A guided vehicle's drive wheel needs a running surface of 165 mm diameter on a steel hub. The hub's rim is 139 mm in diameter and 39.5 mm wide, with two grooves 4 mm wide and 1 mm deep that start 8 and 27.5 mm from its outer face, and a knurl between them, which isn't drawn. The wheel carries 3,000 N, pulls with up to 800 N, takes 1,000 N sideways, and runs at up to 2.2 m/s both ways on wet or dusty indoor floors, often turning on the spot; 4,000 are needed a year.

Polyurethane rubber of 85 Shore A, cast directly onto the primed rim, needs no separate tyre fitting. The bond covers π × 139 × 39.5 = 17,200 mm², so 800 N of pull, which is 950 N at the rim's radius, shears it by only 0.06 MPa. The rubber also fills the two grooves, which lock it against side load.

The diameters leave 13 mm of rubber. I crown the surface to a 120 mm radius across its width, so that contact stays near the middle and the edges scrub less when the vehicle turns on the spot. The edges are rounded to 3 mm.

The surface carries a pattern of diamonds, 168 round the wheel and 0.22 mm high. They are low enough for the soft rubber to strip out of a two-part mould without slides.

The model, in build123d:

```python
"""Tread."""

import math
from build123d import *

TYRE_D, TYRE_W, TYRE_EDGE, TYRE_CROWN = 165, 39.5, 3, 120
DIAMONDS, DIAMOND_ROWS, DIAMOND_STEP, DIAMOND_H = 168, 28, 1.2, 0.22
HUB_D = 139
KEY_GROOVES, KEY_GROOVE_W, KEY_GROOVE_D = (8, 27.5), 4, 137  # they and a knurl between them lock the tread to the rim


def polar(radius, angle):
    return radius * math.cos(math.radians(angle)), radius * math.sin(math.radians(angle))


def chamfered(profile):
    """The corners (radius, z) of a turned profile, with its chamfers cut."""
    corners, points = [Vector(p[0] / 2, p[1]) for p in profile], []
    for k, (p, corner) in enumerate(zip(profile, corners)):
        ways = (corners[k - 1], corners[(k + 1) % len(corners)])
        points += [corner + (way - corner).normalized() * p[2] for way in ways] if len(p) > 2 else [corner]
    return [(p.X, p.Y) for p in points]


def half_section(profile):
    with BuildSketch(Plane.XZ) as section:
        with BuildLine():
            Polyline(*chamfered(profile), close=True)
        make_face()
    return section.sketch


def groove(diameter, floor, start, width):
    return [(diameter, start), (floor, start), (floor, start + width), (diameter, start + width)]


HUB_RIM = [(HUB_D, 0), *[p for z in KEY_GROOVES for p in groove(HUB_D, KEY_GROOVE_D, z, KEY_GROOVE_W)], (HUB_D, TYRE_W)]


def tread_point(column, row, height=0):
    """A corner of the diamond pattern on the crowned tread."""
    z = (row - DIAMOND_ROWS / 2) * DIAMOND_STEP
    radius = TYRE_D / 2 - DIAMOND_H - TYRE_CROWN + math.sqrt(TYRE_CROWN**2 - z**2) + height
    return Vector(*polar(radius, 180 * column / DIAMONDS), TYRE_W / 2 + z)


def diamond_band():
    """The crowned band: one zigzag column of diamonds, patterned round the wheel."""
    def facet(*corners):
        return Face(Wire.make_polygon(corners))

    facets = [facet(tread_point(-1, edge), tread_point(1, edge), tread_point(0, row)) for edge, row in ((0, 1), (DIAMOND_ROWS, DIAMOND_ROWS - 1))]
    for row in range(1, DIAMOND_ROWS):
        at = row % 2
        base = [tread_point(at - 1, row), tread_point(at, row - 1), tread_point(at + 1, row), tread_point(at, row + 1)]
        facets += [facet(base[k - 1], base[k], tread_point(at, row, DIAMOND_H)) for k in range(4)]
    column = Shell(facets)
    sector = Shell([f for k in range(12) for f in column.rotate(Axis.Z, 360 * k / DIAMONDS).faces()])
    skin = [f for k in range(0, DIAMONDS, 12) for f in sector.rotate(Axis.Z, 360 * k / DIAMONDS).faces()]
    sides = [facet(*[tread_point(2 * k + 1, row) for k in range(DIAMONDS)]) for row in (0, DIAMOND_ROWS)]
    return Solid(Shell(skin + sides))


def tyre_body():
    shoulder = tread_point(0, 0).X + 0.03
    with BuildPart() as tyre:
        with BuildSketch(Plane.XZ) as section:
            Rectangle(shoulder, TYRE_W, align=(Align.MIN, Align.MIN))
            fillet(section.vertices().group_by(Axis.X)[-1], TYRE_EDGE)
        revolve(axis=Axis.Z)
        add(diamond_band(), clean=False)
    return tyre.part


with BuildPart() as tread:
    add(tyre_body(), clean=False)
    revolve(half_section([(0, 0), *HUB_RIM, (0, TYRE_W)]), Axis.Z, clean=False, mode=Mode.SUBTRACT)

result = tread.part
```
